Design the upright plate that joins a stacker's two forks to its lift carriage; 300 a year. Datum: truck centre line and fork top.

Fork heels, 185 wide and 66 deep, join the front at x = +-247.5, each bringing 4.1 kNm. Their stiffening bars lie 64 to 84 either side of each fork's middle. Behind, upright ribs join at |x| = 158 to 183, 270 to 290 and 346 to 371, and a cross bar at z = 115 to 135. Over each leg a bar 50 square joins too, at |x| = 183 to 270, z = -1 to 49, and stiffens the plate there. A guard tube, 20 across, stands at x = +-377, z = 127.

Fully lowered, the plate straddles floor legs 120 wide on the forks' middles, tops at z = -15; the floor is at -90.

A sprung front plate slides on four 12 mm pins at x = +-136, z = 17 and 87. Its 14 mm springs sit 18 deep at x = +-90, z = 25. A camera, 40 x 90, passes at z = 27, and an M12 x 1 switch screws in at (-45, 47). A sensor lead, 3 across, passes through to each fork at x = +-145.7, z = -22.

Everything on the carriage meets here, so I use one flat plate of S355, 25 thick, laser-cut, then drilled and tapped.

Its lower edge is at z = -69, 21 above the floor when lowered. Two notches, 128 wide and up to z = -11, clear the legs by 4 at the sides and top, and by 2.3 in the rounded corners. Their edges line up with the forks' stiffening bars, so each bar pushes on solid plate just beside the notch. Notch corners have radius 8, as stress gathers there.

The thickness suits the weld and the sliding plate alike. It guides the pins over 25 in 12.5 holes, and it holds an 18 deep spring pocket without breaking through.

The plate is 776 wide. Shoulders at z = 127 carry the guard. At the ribs at 270 the plate rises to 169, for more weld length there, and in the middle to 201. The camera's window is 52 x 100, with at least 5 clear all round.

The part in CadQuery (millimetres):

```python
"""Carriage plate. The fork top, z = 0 in the brief, lies at z = 215 here; the front face lies on y = 0."""

import cadquery as cq

SIDES = (-1, 1)
FORK_W = 185
FORK_X = 247.5
CONDUIT_D = 14
CONDUIT_Z = 193
CLIP_T = 0.8
CLIP_LINER = 1.5
CLIP_WALL = CLIP_T + CLIP_LINER
CONDUIT_X = FORK_X - FORK_W / 2 - CONDUIT_D / 2 - CLIP_WALL
PLATE_T, PLATE_Z, NOTCH_Z = 25, 146, 204
PLATE_STEPS = [(360, PLATE_Z), (388, 190), (388, 342), (320, 342), (307, 384), (161, 384), (147, 416)]
CENTRE_SCREWS = [(s * 136, z) for s in SIDES for z in (232, 302)]
EYE_Z = 242
GUIDE_HOLE = 12.5
FEELER_SPRING, FEELER_SPRINGS, SPRING_POCKET = (14, 1, 6, 39), [(s * 90, 240) for s in SIDES], (15, 18)  # outside, wire, coils, free length
FEELER_X = -45
FEELER_Z = 262
LEG_W = 120


def blind_hole(d, depth):
    """It ends in the drill's point."""
    return (
        cq.Workplane("XY")
        .polyline([(0, 0), (d / 2, 0), (d / 2, depth), (0, depth + 0.3 * d)])
        .close()
        .revolve(360, (0, 0, 0), (0, 1, 0))
    )


def window(width, height, z, r):
    return cq.Workplane("XZ").moveTo(0, z).rect(width, height).extrude(-PLATE_T).edges("|Y").fillet(r)


def mirrored(half):
    return [*half, *[(-x, z) for x, z in reversed(half)]]


notch = [
    (FORK_X - LEG_W / 2 - 4, PLATE_Z),
    (FORK_X - LEG_W / 2 - 4, NOTCH_Z),
    (FORK_X + LEG_W / 2 + 4, NOTCH_Z),
    (FORK_X + LEG_W / 2 + 4, PLATE_Z),
]
plate = (
    cq.Workplane("XZ")
    .polyline(mirrored([*notch, *PLATE_STEPS]))
    .close()
    .extrude(-PLATE_T)
    .edges("|Y")
    .filter(lambda e: abs(e.Center().z - NOTCH_Z) < 0.01)
    .fillet(8)
)
plate = plate.cut(window(52, 100, EYE_Z, 10)).cut(window(60, 18, 321, 4))

holes = (
    cq.Workplane("XZ")
    .pushPoints(CENTRE_SCREWS)
    .circle(GUIDE_HOLE / 2)
    .extrude(-PLATE_T)
    .pushPoints([(FEELER_X, FEELER_Z)])
    .circle(12 / 2)
    .extrude(-PLATE_T)
    .pushPoints([(s * CONDUIT_X, CONDUIT_Z) for s in SIDES])
    .circle(10 / 2)
    .extrude(-PLATE_T)
)
plate = plate.cut(holes)

pocket = blind_hole(SPRING_POCKET[0], SPRING_POCKET[1] - 0.3 * (SPRING_POCKET[0] - FEELER_SPRING[0]))
for x, z in FEELER_SPRINGS:
    plate = plate.cut(pocket.translate((x, 0, z)))

result = plate
```
